Keeps spray out under a sloping, removable lid at the back of a robot's hull. One a year.

Measured down the slope from the rails' upper ends, which lie 0.5 mm above the lid's upper edge, and across from the middle:

- The lid lies on two rails whose inner faces are 377 mm apart. The hull is 420 mm wide.
- Across the top, a tongue of the deck lies level with the rails for the first 14.8 mm. It is 374 mm wide, which leaves a 1.5 mm slot beside each rail. These slots open into the hull and begin 6.7 mm above the rails' upper ends.
- Lid and deck are 1 mm steel sheet. The lid's sides are turned down 20 mm over the hull.
- The slope ends at a rear panel 206 mm down. The lid overhangs that panel, so no seal is needed there.
- Four M4 screws at ±198.5, 40 and 160 mm down, seat on nut heads 9 mm across and 1 mm high. These set the gap between lid and rails.
- The seal stays on the lid when it is opened.
- Water from above, warm sheet metal, repeated opening.

The nut heads fix the gap at 1 mm, so the seal's thickness decides how hard it is pressed. I take 1.5 mm closed-cell silicone foam. It is squeezed by a third, which seals along the sides, where the turned-down edges keep the lid straight between the screws, and it stands the warmth.

Across the top, the sheet alone would bow, for 397 mm lie between the lid's four screws. Foam squeezed by a third presses with some 30 kPa, which is 0.36 N per millimetre of a 12 mm strip, and less than 0.03 N/mm lifts the sheet by the whole 0.5 mm of squeeze. The top strip would then be hardly pressed, and water off the deck could pass it. So I ask the lid's designer for a 15 x 15 x 2 mm steel angle, 415 mm long, welded on top along the upper edge, with the upright leg on the lower side, and for a fifth M4 screw through angle and lid, in the middle and 7.5 mm down. I ask the deck's designer for that screw's closed rivet nut in the tongue, with the same head as the other four. It is set in silicone sealant, for its hole opens into the hull. The lid then bows by about 0.03 mm. The top strip relies on all of these. The seal has a fifth 9.4 mm hole there. A 12 mm strip would keep only 0.8 mm of foam below it, so for 30 mm along the strip, round the hole, the foam reaches from 0.5 to 14.5 mm down the slope. That leaves 2.3 mm on either side.

Its shape is a U, open at the bottom, where the overhanging lid sheds the water. The two side strips are 21.5 mm wide and cover everything from the rails' inner faces to the hull's edge. Away from the middle hole, the top strip is 12 mm wide and lies from 1 to 13 mm down the slope, on the deck's tongue and, at its ends, on the rails.

The strip can't close the slots beside the tongue: they begin nearly 8 mm above it, and left open they would drop water into the hull. So once the deck is screwed down, both are filled flush with silicone sealant, from their upper ends to 13 mm down the slope, and filled again whenever the deck has been off.

Five 9.4 mm holes clear the nut heads, so lid and heads meet metal to metal. Cutting all three strips as one flat piece by laser avoids joints at the upper corners, where water would find them. It is glued to the lid.

The model, in FreeCAD:

```python
"""Rear gasket."""

import math
import FreeCAD as App
import Part
from FreeCAD import Vector

def cos(a): return math.cos(math.radians(a))


SIDES = (-1, 1)  # right, left
RIVET_NUT = (6, 9, 15)  # closed M4 rivet nut: hole, head, length
GASKET_T = 1.5
HULL_HALF = 210
WALL_T = 1.5
INNER = HULL_HALF - WALL_T
TUBE = 20
RAIL_X, BAY = INNER - TUBE / 2, INNER - TUBE
DECK_REAR = 10
REAR_Y = 170
REAR_SLOPE = 39
LID_SCREWS = (40, 160)
MIDDLE_SCREW, MIDDLE_FOAM = (0, 7.5), (30, 14)  # it holds the lid's upper edge to the deck's tongue; the foam is wider round it


def gasket(strips, screws):
    """Closed-cell silicone foam: strips (x, y, width, length), with holes round the heads of the rivet nuts."""
    foam = [Part.makeBox(width, length, GASKET_T, Vector(x - width / 2, y - length / 2, -GASKET_T))
            for x, y, width, length in strips]
    holes = [Part.makeCylinder(RIVET_NUT[1] / 2 + 0.2, GASKET_T + 2, Vector(x, y, -GASKET_T - 1))
             for x, y in screws]
    return foam[0].multiFuse(foam[1:]).removeSplitter().cut(holes)


GASKET_X, GASKET_WIDTH = (BAY + HULL_HALF) / 2, HULL_HALF - BAY

length = (REAR_Y - DECK_REAR) / cos(REAR_SLOPE) - 1
sides = [(s * GASKET_X, length / 2 + 1, GASKET_WIDTH, length) for s in SIDES]

result = gasket([*sides, (0, 7, 2 * HULL_HALF, 12), (*MIDDLE_SCREW, *MIDDLE_FOAM)], [*[(s * RAIL_X, y) for s in SIDES for y in LID_SCREWS], MIDDLE_SCREW])
Part.show(result)
```
